Each corner of an indoor robot stands on a swivel castor that hangs below a cross beam of 40 x 40 x 3 mm steel tube. A spacer is needed between the beam and the castor's mounting pad.

Take the beam's underside and the castor's kingpin axis, which lies under the beam's centre line, as datums.

- The pad's top face lies 40 mm below the beam.
- The pad is steel, 80 mm along the robot by 100 mm across it. The beam runs across.
- Four M8 threads in the pad, at ±30 mm along and ±40 mm across, must stay clear.
- Worst load: 600 N upward, when two castors carry the whole robot. The wheel trails 30 mm from the kingpin.
- The spacer stays on the robot for life.
- Needed: 400 a year.

The gap is 40 mm, the height of the beam's own tube, so a short length of that same 40 x 40 x 3 mm section fills it with nothing to machine. I saw it 80 mm long and lay it along the beam, where it can be welded above and below.

It is 40 mm wide, so its sides stand 20 mm from the kingpin axis. The M8 threads begin at 26 mm, which leaves 6 mm.

The load is small for this section. The two walls carry 600 / (2 x 3 x 80) = 1.3 MPa. The 30 mm trail adds 18 N m, or under 4 MPa more, whichever way the wheel points. A solid block would be as simple to saw, but it would weigh 1.0 kg against about 0.3 kg.

CAD program (CadQuery, mm):

```python
"""Castor riser. x runs along the beam, across the robot; the origin is the tube's centre, on the kingpin axis and 20 below the beam's underside."""

import cadquery as cq

TUBE = 40
TUBE_WALL = 3
TUBE_R = 4
CASTOR_PLATE = 80


def box_tube(w, h, wall, r, length):
    """A sawn length of box section along x, about the origin."""
    outer = cq.Workplane("YZ").box(w, h, length).edges("|X").fillet(r)
    bore = cq.Workplane("YZ").box(w - 2 * wall, h - 2 * wall, length).edges("|X").fillet(r - wall)
    return outer.cut(bore)


length = CASTOR_PLATE

result = box_tube(TUBE, TUBE, TUBE_WALL, TUBE_R, length)
```
